In a toy's hand box, each of two AA cells needs a contact at its inner end that also leads the current to a circuit board. One design must serve both cells: one shows its plus, the other is pressed by a coil spring (4.5 mm inside) soldered to the contact, with up to 6 N.

Take x from the box's far end and heights from the table. The contact's back rests on a rib at x = 58, and the cell axis is at 8.6 mm. It is pushed up to a seat at 15.7 mm, between ABS cheeks 4.6 mm each side of the cell axis that end at 8 mm, in a gap 0.35 mm deep. A partition from x = 58.9 to 59.8 comes down to 5.5 mm. Beyond it lies the board, 5.5 to 7.1 mm high, with a 1.5 mm hole at x = 61.7, soldered on top. Something else moves below 2.4 mm.

Changing cells must not strain the solder. 0.39 A at most, 40,000 a year.

The solder joint must not feel the cells, so the plate is held by itself. It butts on the seat above, and a barb on each side, 0.3 mm proud, bites into the cheeks against coming down. The rib behind takes the spring force.

From the plate's lower edge a tail 2.4 mm wide bends back under the partition, between 4.3 and 4.6 mm high. That leaves 0.9 mm below the partition and keeps well above the moving part. It then turns up through the board as a pin 1.2 mm wide, which fits the 1.5 mm hole and stands 0.8 mm out for solder. Shoulders 0.6 mm wide each side of the pin carry the board at the right height.

The plate is 9.2 mm wide. Its dimple, 0.6 mm high, touches a plus or centres the spring, so one piece does both jobs. It is stamped and bent from 0.3 mm DC01, with 0.3 mm inside radii, and nickelled for contact and soldering.

The model, in CadQuery:

```python
"""Cell contact."""

import cadquery as cq

SEAM_Z = 5.5
CELL_Z = 8.6
BOARD_Z = SEAM_Z
STRIP, STRIP_BEND = 0.3, 0.3
CONTACT_TOP, CONTACT_LENGTH, CONTACT_HALF, CONTACT_CORNER = 15.7, 10.4, 4.6, 1.2
DIMPLE, DIMPLE_HEIGHT = 3, 0.6
TAIL_WIDTH, TAIL_Z = 2.4, 4.6  # runs under the partition
PIN_X = 61.7
PIN_WIDTH = 1.2
PIN_TOP = 7.9
CONTACT_X = 58
BARB_X, BARB_LENGTH, BARB = 6, 2, 0.3
CONTACT_DROP = CONTACT_TOP - TAIL_Z  # from its top edge to the tail
DIMPLE_X = CONTACT_TOP - CELL_Z


def both(x, y):
    return [(x, y), (x, -y)]


def contact_plate(half, dimples):
    """Lies on its back: x down from its top edge, z toward the cells."""
    barbs = (
        cq.Workplane("XY")
        .polyline(both(BARB_X - BARB_LENGTH, half) + both(BARB_X, -half - BARB))
        .close()
        .extrude(STRIP)
    )
    plate = (
        cq.Workplane("XY")
        .box(CONTACT_LENGTH, 2 * half, STRIP, centered=(False, True, False))
        .edges("|Z and <X")
        .chamfer(CONTACT_CORNER)
        .union(barbs)
    )
    cone = cq.Workplane(obj=cq.Solid.makeCone(DIMPLE / 2 + DIMPLE_HEIGHT, DIMPLE / 2, DIMPLE_HEIGHT))
    for y in dimples:
        plate = plate.union(cone.translate((DIMPLE_X, y, STRIP)))
        plate = plate.cut(cone.translate((DIMPLE_X, y, 0)))
    return plate


def make_cell_contact():
    """Its tail runs back under the partition and up through the board, which stands on the pin's shoulders."""
    near, far = CONTACT_X - PIN_X + STRIP / 2, CONTACT_X - PIN_X - STRIP / 2
    tip, knee = CONTACT_TOP - PIN_TOP, CONTACT_DROP + STRIP
    tail = (
        cq.Workplane("XZ")
        .polyline([
            (CONTACT_LENGTH, 0), (CONTACT_DROP, 0), (CONTACT_DROP, near), (tip, near),
            (tip, far), (knee, far), (knee, STRIP), (CONTACT_LENGTH, STRIP),
        ])
        .close()
        .extrude(TAIL_WIDTH / 2, both=True)
        .edges("|Y and >X")
        .fillet(STRIP_BEND + STRIP)
        .edges("|Y")
        .filter(lambda e: abs(e.Center().x - CONTACT_DROP) < 0.01)
        .fillet(STRIP_BEND)
    )
    shoulders = (
        cq.Workplane("XY", origin=(0, 0, far))
        .pushPoints(both(CONTACT_TOP - BOARD_Z - CONTACT_LENGTH / 2, TAIL_WIDTH / 2))
        .rect(CONTACT_LENGTH, TAIL_WIDTH - PIN_WIDTH)
        .extrude(STRIP)
    )
    return contact_plate(CONTACT_HALF, (0,)).union(tail.cut(shoulders))


result = make_cell_contact()
```
